- Joins the door of a wall cabinet to its body. Two pins, 480 mm apart on one upright axis, carry the door.
- Datum: top face of the body's knuckle, steel curled through 280 degrees to a bore of 5.2 mm, 60 mm long, below the datum. The pin stays in it for good.
- The door's knuckle has the same curl, bore and length and starts 2 mm above the datum. It turns 120 degrees on the pin, by hand.
- The open door is lifted off upward. The shut door can be raised 16.5 mm and must not come free.
- Load: the door weighs about 60 N, which one pin may have to carry alone, plus about 50 N sideways when the door is shut on its gasket.
- Indoors, -5 to 40 C. The bores are unpainted.
- 2,000 a year.

The pin has to grip below, bear in the middle and let go above, so it is one turned piece with three diameters. Stainless steel suits it, because the bores around it have no paint.

The lower end is 18 mm long and knurled to 5.28, which is 0.08 over the bore. A taper of 1.5 mm starts it straight.

A collar, 9 across and 2 high, fills the space between the knuckles and carries the door. It meets about 33 mm2 of the curled knuckle, so 60 N gives 1.8 MPa.

The free end is 5 mm thick, with 0.2 play in the bore, and 22 long. With the shut door raised 16.5, 5.5 mm is still engaged. Its last 2 mm taper to 3 across, which helps to find the bore when the door is hung.

The model, in build123d:

```python
"""Hinge pin. Its lower end is knurled, to grip in the curled knuckle."""

from build123d import *

KNUCKLE_BORE = 5.2
PIN_D, PIN_PRESS, PIN_UP, PIN_DOWN, COLLAR_D, COLLAR_H = 5, 0.08, 22, 18, 9, 2  # the free end is longer than the shut door can be lifted
PIN_NOSE, PIN_LEAD = (1, 2), (0.4, 1.5)  # tapers at the free and the pressed end: across, along


def outline(plane, *corners):
    """A polygon that faces the way of its plane."""
    area = sum(a[0] * b[1] - a[1] * b[0] for a, b in zip(corners, corners[1:] + corners[:1]))
    with BuildSketch(plane) as sketch:
        Polygon(*(corners if area > 0 else corners[::-1]), align=None)
    return sketch.sketch


tight, top = (KNUCKLE_BORE + PIN_PRESS) / 2, COLLAR_H + PIN_UP
with BuildPart() as pin:
    revolve(outline(Plane.XZ, (0, -PIN_DOWN), (tight - PIN_LEAD[0], -PIN_DOWN), (tight, PIN_LEAD[1] - PIN_DOWN), (tight, 0), (COLLAR_D / 2, 0),
                    (COLLAR_D / 2, COLLAR_H), (PIN_D / 2, COLLAR_H), (PIN_D / 2, top - PIN_NOSE[1]), (PIN_D / 2 - PIN_NOSE[0], top), (0, top)), Axis.Z)

result = pin.part
```
